A servo rotor needs a laminated core, 58 mm long, pressed on a knurled shaft seat of 22.08 mm. We build 20,000 rotors a year.

It carries 24 arc magnets in four rows of six, glued on. Each is 3 mm thick and 14 long, covers 52°, and has an inner radius of 22.13. Every row is turned 5° from the one before, to smooth the torque. The magnets must find their places by hand, without a gluing jig.

The core is pressed on as four equal packs. The press holds each pack by two fixed rods, opposite one another, and cannot be turned between packs. There is only one die, shared with the stator's sheet, whose bore is 52 mm. Speed is 3,000 rpm.

With one die and fixed rods, the 5° steps have to be in the sheet itself. I give it four pairs of 3 mm holes on a 15.5 mm radius. Each pack goes over the rods by another pair, which turns it by 65°: one pole pitch of 60 plus the 5° step. So one sheet serves all four packs.

It is stamped in 0.5 mm M400-50A out of the stator sheet's middle. At 29 sheets a pack is 14.5 long, half a millimetre more than its magnets.

The core is 44.2 across. Six pips, 2.8 wide and 0.9 high, stand between the magnets. The gap there is 8° of arc, or 3.1 mm, so a magnet drops in with about 0.15 mm to each side. Across the pips the sheet is 46 mm, which leaves 3 mm of strip inside the stator's bore. The 22 mm bore presses on the knurl.

CAD program (CadQuery, mm):

```python
"""Rotor lamination."""

import math
import cadquery as cq

SHEET_T = 0.5
CORE_D = 44.2
CORE_BORE = 22
CORE_HOLE = 3
CORE_HOLE_R = 15.5
POLES = 6
MAGNET_ROWS = 4
SKEW_STEP = 5
PIP_W, PIP_H, PIP_R = 2.8, 0.9, 0.25  # between the magnets
PACK_TURNS = [row * (360 / POLES + SKEW_STEP) for row in range(MAGNET_ROWS)]


def polar(r, angle):
    return r * math.cos(math.radians(angle)), r * math.sin(math.radians(angle))


def round_about(at, count=4):
    """A place, repeated evenly about the axis."""
    return [polar(math.hypot(*at), math.degrees(math.atan2(at[1], at[0])) + k * 360 / count) for k in range(count)]


INDEX_HOLES = [at for turn in PACK_TURNS for at in round_about(polar(CORE_HOLE_R, (MAGNET_ROWS - 1) * SKEW_STEP / 2 - turn), 2)]

sheet = (
    cq.Workplane("XY")
    .circle(CORE_D / 2)
    .circle(CORE_BORE / 2)
    .extrude(SHEET_T)
    .polarArray(CORE_D / 2, 180 / POLES, 360, POLES)
    .rect(2 * PIP_H, PIP_W)
    .extrude(SHEET_T)
    .edges("|Z")
    .filter(lambda corner: abs(corner.Center().y) > PIP_W)
    .fillet(PIP_R)
    .pushPoints(INDEX_HOLES)
    .circle(CORE_HOLE / 2)
    .cutBlind(SHEET_T)
)

result = sheet
```
